Take the lid's hinge axis on a portable CD player as x = z = 0: a spring round its 2.5 mm pin must lift the lid, with a twin on the other hinge, from shut to 65° open. The pair works against 29 N·mm when shut and 7 N·mm when open; the spring has 4.6 mm along the pin between a case cheek and the lid's arm, which lies beyond it toward −y. It can bear on an upright case face at x 2.3, from z −2 to 5.2 and up to 1.8 mm from the cheek, and on the arm's front face at x 3.1, up to z 7; 200,000 are needed a year for this hinge.

A torsion spring fits round the pin that is already there. I use 0.6 mm spring steel wire, coiled by machine and nickel-plated against rust.

The coil has 5.6 turns of 4 mm mean diameter, so its 3.4 mm bore clears the pin by 0.45 mm all round. Wound at 0.68 mm pitch, it takes 4.3 mm of the 4.6 mm available, and its turns don't rub.

Its rate is EI / L = 1310 / 71 ≈ 18 N·mm/rad. Preloaded by 80°, it gives about 26 N·mm with the lid shut. At 65° open, 15° are left, or about 5 N·mm. Two springs thus give 52 against 29, and 10 against 7. Bending stress peaks near 1230 MPa, which hard-drawn spring wire this thin can bear.

One leg stands straight against the case face. The other rises across the axis and ends in a tail, bent sideways to lie across the front of the arm.

The part in FreeCAD (millimetres):

```python
"""Left lid spring, drawn as it sits with the lid shut, wound up by 80 degrees.

Wind it with the long leg 80 degrees further back, toward the open lid.
The hinge axis lies at x -66, z 11 here, and the cheek's face at y -19.4.
"""

import math

import FreeCAD as App
import Part
from FreeCAD import Vector

HINGE_X = -66
HINGE_Z = 11
LID_WIRE, LID_COIL_R, LID_COIL_Y = 0.6, 2, 19.75

d = LID_WIRE
side = -1

# The wire's centre line: the first leg runs down to the coil
start = Vector(HINGE_X + LID_COIL_R, side * LID_COIL_Y, HINGE_Z + 4.6)
at = Vector(start.x, start.y, HINGE_Z)
heading = Vector(0, 0, -1)
edges = [Part.LineSegment(start, at).toShape()]

# a coil climbs half a turn at a time
for _ in range(11):
    end = Vector(2 * HINGE_X - at.x, at.y + side * 0.68 / 2, HINGE_Z)
    middle = (at + end) * 0.5 + heading * ((end - at).Length / 2)
    edges.append(Part.Arc(at, middle, end).toShape())
    at, heading = end, heading * -1

# 45 degree bend out of the coil, then the long leg
s = math.sqrt(0.5)
leg = Vector(s, 0, s)
half_bend = math.radians(22.5)
bend_middle = at + Vector(1 - math.cos(half_bend), 0, math.sin(half_bend)) * LID_COIL_R
bend_end = at + Vector(1 - s, 0, s) * LID_COIL_R
leg_end = bend_end + leg * 5.9
edges.append(Part.Arc(at, bend_middle, bend_end).toShape())
edges.append(Part.LineSegment(bend_end, leg_end).toShape())

# sideways hook at the tip
outward = Vector(0, side, 0)
hook_middle = leg_end + (leg * s + outward * (1 - s)) * 0.9
hook = leg_end + (leg + outward) * 0.9
edges.append(Part.Arc(leg_end, hook_middle, hook).toShape())
edges.append(Part.LineSegment(hook, hook + outward * 1.6).toShape())

path = Part.Wire(edges)

profile = Part.Wire(Part.makeCircle(d / 2, start, Vector(0, 0, -1)))
result = path.makePipeShell([profile], True, False)
Part.show(result)
```
